Lid of a hot-swap fan module. Sizes run from its front, the module's underside and the middle.

- Closes an 84 mm steel trough, narrowed to 82.3 mm above 83.3 mm; M3 threads 20.5 and 99.5 mm back, 88 mm up.
- Top 93.5 mm up; bay 1.25 mm away, above and beside.
- Key to the bay: at the top edge, on the left seen from the front, 133 to 141 mm back; stands 1 mm out, 2.4 mm high.
- Latch leaf underneath: fixed at ±6.3, 44.5 mm back. Its 0.6 mm hooks rise at ±7, 6.5 to 15 mm back. Its 8 mm tongue leaves through the front and must stop at 85.5 mm up.
- Leaf pull: 150 N.
- Circuit board: M3 fixings at (25, 121) and (-26.5, 125), upper face 89.5 mm up, card tip 140.5 mm back. Socket: 55 mm wide, front 133 mm back.
- Light pipe: 3.7 mm, at -32.7, 87.7 mm up.
- Grille top: 81.5 mm up.
- Grounding strips hook in each side, 86.5 mm up, 31.9 and 42.1 mm back.
- Indoors; 100,000 a year.

With 1.25 mm to the bay, rivets and side screws must lie flush, so they sit in 120° countersinks. These are only 0.58 mm deep, so they fit in 0.8 mm sheet. The cover is zinc-plated DC01, die-stamped and folded, which also grounds it.

Its flanges drop over the narrowed walls and finish flush at 84 mm. At the front a band 12 mm high closes the space above the grille, and a lip folded back from it holds the grille down. The sill of the band's 8.6 mm window stops the tongue at 85.5 mm. The hook slots' outer edges meet the hooks' bends and stop the leaf's return.

At the rear a notch 58 mm wide starts at 132.5 mm and clears the socket. The ears beside it run to 141 mm, 0.5 mm past the card's tip, so a module set down on its end lands on steel. Two 5.41 mm holes take clinched standoffs for the board.

The model, in FreeCAD:

```python
"""Cover."""

from math import copysign, cos, radians, sqrt, tan
import FreeCAD as App
import Part
from FreeCAD import Vector

W = 84
H = 93.5
LENGTH = 141
T, R = 0.8, 0.4  # sheet and inside bend radius
X, BEND, ROOF = W / 2, R + T, H - T
SKIRT = 83.5
BAND = 81.5
SCREW_Y = (20.5, 99.5)
SCREW_Z = 88
SINK_D, SINK_ANGLE, CLEAR = 5.4, 120, 3.4  # countersink and clearance hole for a thin-sheet M3 screw
CORNER, LIP, LIP_SLITS = 6, 14, (-37, -28)
NOTCH_X, NOTCH_Y, KEY_OUT, KEY_W = 29, 132.5, 1, 4.3
POSTS = ((25, 121), (-26.5, 125))
POST_D = 5.41
LAMP_X, LAMP_Z, LAMP_D = -32.7, 87.7, 3.7
FINGER = 4.75
SLOT_W, SLOT_SPAN = 1.8, 10.2  # the legs have room to spread until the arch lies flat
SIDE_FINGERS, SIDE_STRIP_Y, SIDE_STRIP_Z = 17, 37, 48.5
GRILLE_X = 39.3
LEAF_T = 0.6
LEAF_R = 2.4
TONGUE_W = 8
RIVET_X, RIVET_Y = 6.3, 44.5
ROOT_Y = 39
DROP = 1.1
LATCH_ANGLE = 8
HOOK_X = 7.3
HOOK_Y = 6.5
HOOK_L = 8.5
ROOT_Z = ROOF - LEAF_T / 2
SILL = ROOT_Z - (DROP + LEAF_T / 2) / cos(radians(LATCH_ANGLE)) - ROOT_Y * tan(radians(LATCH_ANGLE))

AX, AY, AZ = Vector(1, 0, 0), Vector(0, 1, 0), Vector(0, 0, 1)


def fold(corner, ends, at):
    """Draws sheet bent square, given by its outside corner and how far its two legs reach.

    at(u, v) gives the point in space.
    """
    (u, v), (end_u, end_v) = corner, ends
    a, b = copysign(1, end_u - u), copysign(1, end_v - v)

    def middle(radius):
        reach = BEND - radius / sqrt(2)
        return at(u + a * reach, v + b * reach)

    outer_u, outer_v = at(u + a * BEND, v), at(u, v + b * BEND)
    inner_v, inner_u = at(u + a * T, v + b * BEND), at(u + a * BEND, v + b * T)
    tip_u, tip_v = at(end_u, v), at(u, end_v)
    tip_v_in, tip_u_in = at(u + a * T, end_v), at(end_u, v + b * T)
    outline = [
        Part.LineSegment(tip_u, outer_u),
        Part.Arc(outer_u, middle(BEND), outer_v),
        Part.LineSegment(outer_v, tip_v),
        Part.LineSegment(tip_v, tip_v_in),
        Part.LineSegment(tip_v_in, inner_v),
        Part.Arc(inner_v, middle(R), inner_u),
        Part.LineSegment(inner_u, tip_u_in),
        Part.LineSegment(tip_u_in, tip_u),
    ]
    return Part.Face(Part.Wire([g.toShape() for g in outline]))


def edges_along(shape, axis):
    """The straight edges of a prism that run along axis."""
    return [e for e in shape.Edges if e.tangentAt(e.FirstParameter).cross(axis).Length < 1e-6]


def pad(base, size, axis):
    """A block with rounded corners, rising along axis from the middle of its base."""
    size = Vector(*size)
    low = base - size * 0.5 + axis * (size.dot(axis) / 2)
    block = Part.makeBox(size.x, size.y, size.z, low)
    return block.makeFillet(0.4, edges_along(block, axis))


def countersink(point, inward):
    """A countersunk screw hole through the sheet."""
    sink = Part.makeCone(SINK_D / 2, 0, SINK_D / 2 / tan(radians(SINK_ANGLE / 2)), point, inward)
    return Part.makeCylinder(CLEAR / 2, 2 * T, point, inward).fuse(sink)


flat, key = X - BEND, X + KEY_OUT - BEND
hook_out = HOOK_X + LEAF_R - sqrt(LEAF_R**2 - (LEAF_R - DROP) ** 2)  # this edge of the slot stops the leaf's return

# roof, notched at the back
outline = [
    (flat, BEND), (flat, LENGTH), (NOTCH_X, LENGTH), (NOTCH_X, NOTCH_Y),
    (-NOTCH_X, NOTCH_Y), (-NOTCH_X, LENGTH), (-flat, LENGTH), (-flat, BEND),
    (flat, BEND),
]
roof = Part.Face(Part.makePolygon([Vector(x, y, ROOF) for x, y in outline])).extrude(Vector(0, 0, T))
roof = roof.makeFillet(2, [e for e in edges_along(roof, AZ) if abs(e.CenterOfMass.x) < NOTCH_X + 1])
parts = []

# skirts and front corners
for s, end in ((1, LENGTH), (-1, NOTCH_Y - 1)):
    start = CORNER + 0.5
    skirt = fold(
        (s * X, H), (s * (X - 3), SKIRT), lambda x, z: Vector(x, start, z)
    ).extrude(Vector(0, end - start, 0))
    skirt = skirt.makeFillet(1.5, [
        e for e in skirt.Edges
        if abs(e.CenterOfMass.y - end) < 1e-4 and abs(e.CenterOfMass.z - SKIRT) < 1e-4
    ])
    corner = fold(
        (s * X, 0), (s * (X - 3), CORNER), lambda x, y: Vector(x, y, BAND + BEND + 0.2)
    ).extrude(Vector(0, 0, H - BAND - 2 * (BEND + 0.2)))
    parts += [skirt, corner]

# key, folded back under the roof
key_y = NOTCH_Y + 0.5
key_in = KEY_W - X - KEY_OUT
outer_top, outer_low = Vector(-key, key_y, H), Vector(-key, key_y, H - 2 * BEND)
inner_top, inner_low = Vector(-key, key_y, ROOF), Vector(-key, key_y, H - 2 * BEND + T)
key_wire = Part.Wire([
    Part.makeLine(Vector(3 - X, key_y, H), outer_top),
    Part.Arc(outer_top, Vector(-key - BEND, key_y, H - BEND), outer_low).toShape(),
    Part.makeLine(outer_low, Vector(key_in, key_y, H - 2 * BEND)),
    Part.makeLine(Vector(key_in, key_y, H - 2 * BEND), Vector(key_in, key_y, H - 2 * BEND + T)),
    Part.makeLine(Vector(key_in, key_y, H - 2 * BEND + T), inner_low),
    Part.Arc(inner_low, Vector(-key - R, key_y, H - BEND), inner_top).toShape(),
    Part.makeLine(inner_top, Vector(3 - X, key_y, ROOF)),
    Part.makeLine(Vector(3 - X, key_y, ROOF), Vector(3 - X, key_y, H)),
])
parts.append(Part.Face(key_wire).extrude(Vector(0, LENGTH - key_y, 0)))

# front band, and the lip that holds the grille down
band = fold(
    (0, H), (3, BAND + BEND), lambda y, z: Vector(-flat, y, z)
).extrude(Vector(2 * flat, 0, 0))
lip = fold(
    (0, BAND), (LIP, BAND + 3), lambda y, z: Vector(-GRILLE_X, y, z)
).extrude(Vector(2 * GRILLE_X, 0, 0))
cover = roof.multiFuse(parts + [band, lip]).removeSplitter()

lip_slits = [pad(Vector(x, 0, BAND), (1, 2 * BEND, 2 * BEND + 1), AY) for x in LIP_SLITS]
# window for the tongue
window = pad(Vector(0, 0, SILL + 5), (TONGUE_W + 0.6, BEND + 0.5, 10), AY)
lamp = Part.makeCylinder((LAMP_D + 0.2) / 2, T, Vector(LAMP_X, 0, LAMP_Z), AY)
hook_slots = [
    pad(Vector(s * (hook_out - 0.7), HOOK_Y + HOOK_L / 2 - 0.4, ROOF), (1.4, HOOK_L + 1.8, T), AZ)
    for s in (-1, 1)
]
side_slot_z = SIDE_STRIP_Z + (SIDE_FINGERS - 1) / 2 * FINGER
side_slots = [
    pad(Vector(-X, SIDE_STRIP_Y + s * SLOT_SPAN / 2, side_slot_z - 1), (W, SLOT_W, FINGER + 2), AX)
    for s in (-1, 1)
]
cover = cover.cut(lip_slits + [window, lamp] + hook_slots + side_slots)

# screws, rivets and posts
holes = [countersink(Vector(s * X, y, SCREW_Z), Vector(-s, 0, 0)) for s in (1, -1) for y in SCREW_Y]
holes += [countersink(Vector(x, RIVET_Y, H), Vector(0, 0, -1)) for x in (-RIVET_X, RIVET_X)]
holes += [Part.makeCylinder(POST_D / 2, 2 * T, Vector(x, y, H), Vector(0, 0, -1)) for x, y in POSTS]
cover = cover.cut(holes).removeSplitter()

result = cover
Part.show(result)
```
